The owner takes a mower's battery out at the rear, by hand. This door keeps rain off it.

Datum: x from the mower's middle, y rearward from the axle, z from the ground.

- Bay mouth: 81 wide, z 58.5 to 130, with a flat seat round it at y 77.3.
- Foam gasket, 90 x 80.5 outside, 5 wide, 4 thick when free.
- Pack: 76 wide, z 60.2 to 128.2, standing out to y 95 so that it can be gripped.
- Hinge: 4 mm pin, upright at x -56, y 81; the chassis knuckle fills z 92 to 119 and lets the pin turn.
- Catch: a fixed lip with its edge at x 58.3, its forward face at y 87, z 96 to 115.
- Opens at least 100°, with one finger and no tool.
- Splashing water, sun, frost. 20,000 a year.

The catch has to bend each time the door is used, so the door is unfilled PA6 with the latch moulded on.

The plate is 2.5 mm thick with its inner face at y 80. That squeezes the gasket from 4 to 2.7 mm all round. The pack stands 15 mm past this plane, so the middle of the door is a dish 17 mm deep, which also stiffens it.

Two lugs hold the hinge pin, one above and one below the chassis knuckle with 0.2 mm of play. Their holes are 3.9 mm and grip the pin, which turns in the knuckle.

The latch folds back on itself, so its arm is nearly 10 mm long from bend to barb. It is 1.5 mm thick and springs 0.8 mm to pass the lip: 1.5 x 1.5 x 0.8 / 9.7² = about 2% strain. A tab behind the barb takes the finger. Two gussets hold the latch's root against the gasket's push.

The tool opens along y, and two slides form the pin holes.

The model, in FreeCAD:

```python
"""Battery door."""

import math
import FreeCAD as App
import Part
from FreeCAD import Vector

BAY_WIDE = 81
BAY_Z = (58.5, 130)
DOOR_PIVOT = (-56, 81)
DOOR_Y = 80
DOOR_WALL = 2.5
KNUCKLE_Z = (92, 119)
DOOR_PIN_SEAT = 3.9
DOOR_DISH = (80, 70.5, 17)
LATCH_X, LATCH_ROOT_Y, LATCH_Y, LATCH_Z, LATCH_BITE = 58, 75, 87, (96, 115), 0.8


def rounded(corners, inset, plane):
    """A closed outline through corners (u, v, radius), moved in by inset."""
    points = [Vector(c[0], c[1], 0) for c in corners]
    hand = math.copysign(1, sum(a.cross(b).z for a, b in zip(points, points[1:] + points[:1])))
    bends = []
    for k, corner in enumerate(corners):
        come = (points[k] - points[k - 1]).normalize()
        go = (points[(k + 1) % len(points)] - points[k]).normalize()
        turn = math.atan2(come.cross(go).z, come.dot(go))
        left = Vector(-come.y - go.y, come.x + go.x, 0).normalize()
        tip = points[k] + left * (hand * inset / math.cos(turn / 2))
        radius = max(corner[2] - inset * hand * math.copysign(1, turn), 0.3) if corner[2] else 0
        leg, sag = radius * abs(math.tan(turn / 2)), radius * (1 / math.cos(turn / 2) - 1)
        bends.append([plane.multVec(p) for p in (tip - come * leg, tip + left * math.copysign(sag, turn), tip + go * leg)])
    edges = []
    for bend, after, corner in zip(bends, bends[1:] + bends[:1], corners):
        if corner[2]:
            edges.append(Part.Arc(*bend).toShape())
        edges.append(Part.LineSegment(bend[2], after[0]).toShape())
    return Part.Wire(edges)


def level(z):
    return App.Placement(Vector(0, 0, z), App.Rotation())


def across(y):
    """The plane at y, with u = x and v = z."""
    return App.Placement(Vector(0, y, 0), App.Rotation(Vector(1, 0, 0), 90))


def prism(corners, start, end, draft=0.0, inset=0.0, planes=level):
    """An outline drawn from start to end; it narrows by the draft on the way."""
    lean = abs(end - start) * math.tan(math.radians(draft))
    if not draft:
        return Part.Face(rounded(corners, inset, planes(start))).extrude(planes(end).Base - planes(start).Base)
    return Part.makeLoft([rounded(corners, inset, planes(start)), rounded(corners, inset + lean, planes(end))], True, True)


def oblong(width, length, radius=0.0, x=0.0, y=0.0):
    return [(x + i * width / 2, y + j * length / 2, radius) for i, j in ((-1, -1), (1, -1), (1, 1), (-1, 1))]


def keel(corners, middle, low, high, draft=1.0, planes=level):
    """An outline that is widest at the mould's parting and narrows away from it both ways."""
    lean = math.tan(math.radians(draft))
    return Part.makeLoft([rounded(corners, abs(z - middle) * lean, planes(z)) for z in (low, middle, high)], True, True)


def door_dish(grow):
    """Room for the pack's tail, which stands out of the bay to be gripped."""
    wide, high, deep = DOOR_DISH
    return prism(oblong(wide, high, 3, 0, sum(BAY_Z) / 2), DOOR_Y, DOOR_Y + deep + grow, 1, -grow, across)


hx, hy = DOOR_PIVOT
middle, back = sum(BAY_Z) / 2, DOOR_Y + DOOR_WALL
plate = oblong(BAY_WIDE + 14, BAY_Z[1] - BAY_Z[0] + 13, 7, 0, middle)
edge = plate[1][0]

door = prism(plate, DOOR_Y, back, planes=across)
wide, deep = DOOR_DISH[0] + 2, 11
door = door.fuse(door_dish(2)).removeSplitter()
door = door.cut(door_dish(0)).removeSplitter()

for z in (KNUCKLE_Z[0] - 4.2, KNUCKLE_Z[1] + 0.2):  # hinge lugs
    eye = prism([(hx - 4.5, hy - 4.5, 4.4), (hx + 3, hy - 4.5, 3), (-edge + 1, DOOR_Y, 0), (-wide / 2, DOOR_Y + 1, 0), (-wide / 2, hy + 4.5, 0), (hx - 4.5, hy + 4.5, 4.4)], z, z + 4)
    lug = eye.common(keel(oblong(40, 4, 0, hx, z + 2), hy, hy - 6, hy + 6, planes=across))
    door = door.fuse(lug).removeSplitter()

x, root, t = LATCH_X, LATCH_ROOT_Y, 1.5
clip = [(edge - 0.4, back, 0), (edge - 0.2, root, 1.5), (x - 0.2, root, 1.5), (x, LATCH_Y - 4, 0), (x + 0.3 + LATCH_BITE, LATCH_Y - 0.8, 0), (x + 0.3 + LATCH_BITE, LATCH_Y, 0), (x, LATCH_Y, 0), (x - 0.2, LATCH_Y + 11, 0),
        (x - t + 0.2, LATCH_Y + 11, 0), (x - t - 0.2, root + t, 0.5), (edge + t, root + t, 0.5), (edge + t - 0.2, back, 0)]
latch = prism(clip, *LATCH_Z).common(keel(oblong(40, LATCH_Z[1] - LATCH_Z[0], 0, x, sum(LATCH_Z) / 2), hy, root - 1, LATCH_Y + 12, planes=across))
door = door.fuse(latch).removeSplitter()

gusset = [(wide / 2, back - 1, 0), (edge + 0.7, back - 1, 0), (edge + 0.7, root + 0.7, 0), (x - 3.8, root + 0.7, 0), (x - 4, back, 0), (wide / 2, back + deep - 2, 0)]
gussets = [prism(gusset, z - 2, z + 2).common(prism(oblong(40, 2, 0, edge, z), root, back + deep, 1, planes=across)) for z in (LATCH_Z[0] + 3, LATCH_Z[1] - 3)]
door = door.multiFuse(gussets).removeSplitter()

pin = Part.makeCylinder(DOOR_PIN_SEAT / 2, KNUCKLE_Z[1] - KNUCKLE_Z[0] + 12, Vector(hx, hy, KNUCKLE_Z[0] - 6))
door = door.cut(pin).removeSplitter()

result = door
Part.show(result)
```
